Each check valve of a chemical pump has a light plastic poppet that must return to its seat when the flow stops. One of the two hangs below its seat, so its spring also lifts its weight.

Requirements, in mm:
- The spring works between two flat rests, 33 apart with the valve shut and 28 apart at full lift.
- It must already press lightly at 33. The poppet weighs under 10 g.
- At the poppet it sits in a 22.4 pocket, on four ribs round a 16 opening.
- At the other end the rest is flat and 28 across; in one of the valves it has a 17 opening in its middle.
- Liquid passes through its sides and its middle, about 20 L/min.
- It moves up to 120 times a minute.
- It is immersed in hydrofluoric acid, sulphuric acid, peroxide or ammonia, up to 100 °C. Metal and rubber are ruled out.
- 1200 are needed a year.

No metal may touch the liquid, so the spring is PCTFE, which is stiffer than PTFE and creeps less. It is turned as a tube 22 mm outside and 18 mm inside, and a helical slot is then cut through the wall.

The outside fits the 22.4 mm pocket with 0.4 mm of play. The inside leaves the 16 mm opening clear.

The free length is 34.8 mm. Between rests 33 mm apart the spring is pressed by 1.8 mm, and at full lift by 6.8 mm. The slot has three turns, but it can't close at its ends, and only two turns of coil are free between the rings. With a 3.5 mm slot the coils therefore touch at 7 mm. The pitch is 9 mm, which leaves a coil 5.5 mm high and 2 mm thick.

As drawn, only 0.2 mm is left at full lift, and small errors in the slot and the length can use that up. Before the spring is made, the slot must be widened to 4 mm. The coils then touch at 8 mm, which leaves 1.2 mm, and the coil is 5 mm high.

The slot stops short of both ends. The closed rings that remain sit flat on the ribs and can't hook into them. The closing force and its loss in hot liquid are to be tested.

The part in CadQuery (millimetres):

```python
"""Valve spring. A coil of rectangular section, cut from a tube between two closed end rings."""

import cadquery as cq

CASE_DEPTH = 48
SPRING_D, SPRING_BORE, SPRING_SEAT, SPRING_TURNS, SPRING_PITCH, SPRING_SLOT = 22, 18, 15, 3, 9, 3.5
SPRING_PRELOAD = 1.8  # how far the shut valve presses it; drawn at its free length
SPRING_L = CASE_DEPTH - SPRING_SEAT + SPRING_PRELOAD

radius = (SPRING_D + SPRING_BORE) / 4
helix = cq.Workplane(obj=cq.Wire.makeHelix(SPRING_PITCH, SPRING_PITCH, radius))
turn = (
    cq.Workplane("XZ")
    .center(radius, 0)
    .rect(SPRING_D - SPRING_BORE, SPRING_SLOT)
    .sweep(helix, isFrenet=True)
)

p = (
    cq.Workplane("XY")
    .circle(SPRING_D / 2)
    .extrude(SPRING_L)
    .rotate((0, 0, 0), (0, 0, 1), 90)
    .faces(">Z")
    .workplane()
    .hole(SPRING_BORE)
)
for i in range(SPRING_TURNS):
    p = p.cut(turn.translate((0, 0, SPRING_L / 2 + (i - SPRING_TURNS / 2) * SPRING_PITCH)))

result = p
```
